A cord-driven hand orthosis ends in a piece on each fingertip. This one is for the ring finger of a single wearer. Datum: the end joint's axis where it crosses the finger's axis; x to the tip, y to the little finger, z out of the nail side; mm.

- Fingertip: radius 7.8, about 20 long. Its pad should feel what it touches.
- Hinge: a link's face at y = 10.1, with a shoulder screw 3 across; its head, 5 × 0.8, faces the skin. Bends 0 to 40°, never backwards. The piece behind has a stop over the joint, 6.4 wide, at z = 8.4 to 9.4, with its face at x = -0.1 when the finger is straight.
- Closing cord: one 0.5 loop passes round this piece. Its two runs come from guides behind the joint at y = ±6.8, z = -8.7, and pull with up to 13 N in all.
- Opening: an elastic strip, 5 × 1, arrives along the back at z = 9.4 and pulls with about 4 N. Its end is fixed here and must not show a loose edge.
- Sweat and daily handling.

A thimble spreads the cord's pull over the fingertip, and a 1.3 mm wall of sintered PA12 keeps it light. It is printed on its side, with the hinge hole upright and so round.

The underside is cut open towards the tip for the finger's pad. What remains is a hoop, and the cord loop lies round it in a 0.9 mm groove, led in by a short guide on each flank. The groove keeps the tight loop in its place. The hoop covers the underside from x = 3.5 to 11.5. There the mouth's edge runs straight down, which bares 8 mm of the pad and leaves 0.85 mm of hoop ahead of the groove; an edge that sloped forward to about x = 15 would leave only the last 5 mm free to feel.

On the back, the elastic climbs 2 mm on a ramp, dives through a slot at x = 16, folds back 4 mm inside and is sewn through two 1.2 mm holes. A 1 mm wall in front of the slot covers the fold. Without the ramp, the fold would lie up to 1.5 mm inside the 7.8 radius and press on the nail; with it, the fold lies at z = 8.3 to 9.3, 0.5 mm clear of the finger. The hinge ear is 2 mm thick and sinks the screw's head. The cap starts 1 mm ahead of the joint so as not to pinch. Besides the ear, only a narrow stop on top reaches closer, and it blocks backward bending.

CAD program (CadQuery, mm):

```python
"""Ring cap."""

import math
import cadquery as cq

PLAY = 0.3  # a side, between sintered pieces that slide on each other


class Finger:
    def __init__(self, third, radius):
        self.third = third  # length of the end bone
        self.radius = radius  # inside the shells


FINGERS = {
    "index": Finger(19, 8.3),
    "middle": Finger(20, 8.3),
    "ring": Finger(21, 7.8),
    "little": Finger(18, 7.2),
}
CORD_HOLE = 1.5
GUIDE_D = 3.5
BAND_W = 5
BAND_THICK = 1
BAND_TUCK = 5
BAND_RISE = 2  # the strip climbs by this on its way to the slot, so that its fold clears the nail
BAND_HEM, BAND_FOLD, STITCH_D, TUCK_WALL = 4, 2.1, 1.2, 1  # the strip is folded back inside the cap, behind a wall, and sewn through it
SHELL = 1.3
LAND = 0.3
SHELL_GAP, STOP_GAP, STOP_H = 1, 0.1, 1  # the shells end short of each joint, so as not to pinch; only the stops over them meet
EAR_R = 4.3
EAR_THICK = 2
PIVOT_HEAD = (5, 0.8)
PIVOT_SHOULDER = (3, 1.4)
CAP_EYELET_X, CAP_EYELET_ANGLE, CAP_GROOVE = (4.5, 7.5), 130, 0.9


def polar(radius, angle):
    """A point at an angle from the upright."""
    return radius * math.sin(math.radians(angle)), radius * math.cos(math.radians(angle))


def block(x, y, z):
    """A box between two values of x, y and z."""
    return cq.Workplane(origin=(x[0], y[0], z[0])).box(x[1] - x[0], y[1] - y[0], z[1] - z[0], centered=False)


def about(size):
    return (-size / 2, size / 2)


def round_x(d, x, y=0, z=0):
    plane = cq.Plane(origin=(x[0], y, z), xDir=(0, 0, -1), normal=(1, 0, 0))
    return cq.Workplane(plane).circle(d / 2).extrude(x[1] - x[0])


def round_y(d, x, y, z=0):
    return cq.Workplane("XZ", origin=(x, y[0], z)).circle(d / 2).extrude(y[0] - y[1])


def round_z(d, x, y, z):
    return cq.Workplane("XY", origin=(x, y, z[0])).circle(d / 2).extrude(z[1] - z[0])


def land_height(f):
    """Of the flat that the elastic strip lies on, above the finger's axis."""
    return f.radius + SHELL + LAND


def pivot_hole(f, x, z):
    """For a shoulder screw whose head lies flush on the skin side."""
    shoulder = round_y(PIVOT_SHOULDER[0] + PLAY, x, (0, f.radius + EAR_THICK), z)
    head = round_y(PIVOT_HEAD[0] + 2 * PLAY, x, (0, f.radius + PIVOT_HEAD[1] + 0.2), z)
    return shoulder.union(head)


def joint_stop(x, top):
    """Keeps a joint from being bent backwards."""
    return block(x, about(BAND_W + 1.4), (top - STOP_H, top))


def eyelet(part, radius, angle, x, bore=CORD_HOLE):
    """A short cord guide along x, on a shell of that outer radius."""
    y, z = polar(radius + bore / 2 - 0.1, angle)
    part = part.union(round_x(GUIDE_D - CORD_HOLE + bore, x, y, z))
    return part.cut(round_x(bore, (x[0] - 0.5, x[1] + 0.5), y, z))


def cap_groove():
    """x and angle of the closing cord's way round the hoop."""
    flank = [(CAP_EYELET_X[1] + 1, CAP_EYELET_ANGLE + 9), (CAP_EYELET_X[1] + 2.2, 155)]
    return [*flank, (CAP_EYELET_X[1] + 2.7, 180), *[(x, 360 - angle) for x, angle in reversed(flank)]]


name = "ring"

f = FINGERS[name]
outer, high, tuck = f.radius + SHELL, land_height(f), f.third - BAND_TUCK
slot = (tuck, tuck + BAND_THICK + 2 * PLAY)
top = high + BAND_RISE  # of the bar that the strip folds round, the slot and the wall

part = round_x(2 * outer, (SHELL_GAP, f.third)).edges(">X").fillet(outer - 1)

# the strip's ramp, and the housing of its fold
ramp = (
    cq.Workplane("XZ")
    .polyline([
        (SHELL_GAP, high - 4.5),
        (slot[1] + TUCK_WALL, high - 4.5),
        (slot[1] + TUCK_WALL, top),
        (tuck - BAND_HEM, top),
        (SHELL_GAP, high),
    ])
    .close()
    .extrude(BAND_W / 2 + 1.2, both=True)
)
part = part.union(ramp).union(joint_stop((STOP_GAP, SHELL_GAP), high))
for s in (-1, 1):
    part = eyelet(part, outer, s * CAP_EYELET_ANGLE, CAP_EYELET_X)

room = round_x(2 * f.radius, (-1, f.third - SHELL)).edges(">X").fillet(f.radius - 1)
part = part.cut(room)

openings = (
    cq.Workplane("XZ")
    .polyline([(-1, EAR_R + 0.6), (-1, -2 * outer), (3.5, -2 * outer), (3.5, 1.5)])
    .close()
    .polyline([(f.third - 9.5, -2), (f.third - 9.5, -outer - 1), (f.third + 1, -outer - 1), (f.third + 1, -1)])
    .close()
    .extrude(2 * outer, both=True)
)
part = part.cut(openings)

ear = cq.Workplane("XZ", origin=(2.5, f.radius, 0)).slot2D(5 + 2 * EAR_R, 2 * EAR_R).extrude(-EAR_THICK)
part = part.union(ear).cut(pivot_hole(f, 0, 0))

band = about(BAND_W + 2 * PLAY)
part = (
    part
    .cut(block(slot, band, (0, top)))
    .cut(block((tuck - BAND_HEM - PLAY, tuck), band, (0, top - BAND_FOLD)))
    .cut(block((tuck - BAND_THICK, tuck), band, (0, top)))
    .union(block((tuck - BAND_HEM, tuck - BAND_THICK), about(BAND_W + 1.4), (top - BAND_FOLD, top)))
    .union(round_y(BAND_FOLD - 0.1, tuck - BAND_THICK - 0.05, about(BAND_W + 1.4), top - BAND_FOLD / 2))
)
for y in about(BAND_W / 2):
    part = part.cut(round_z(STITCH_D, tuck - BAND_HEM + 1.2, y, (0, top)))

# the groove that the closing cord lies in
groove = cq.Edge.makeSpline([cq.Vector(x, *polar(outer + 0.1, angle)) for x, angle in cap_groove()])
cord = (
    cq.Workplane(cq.Plane(origin=groove.positionAt(0), normal=groove.tangentAt(0)))
    .circle(CAP_GROOVE / 2)
    .sweep(cq.Workplane(obj=groove))
)
part = part.cut(cord)

result = part
```
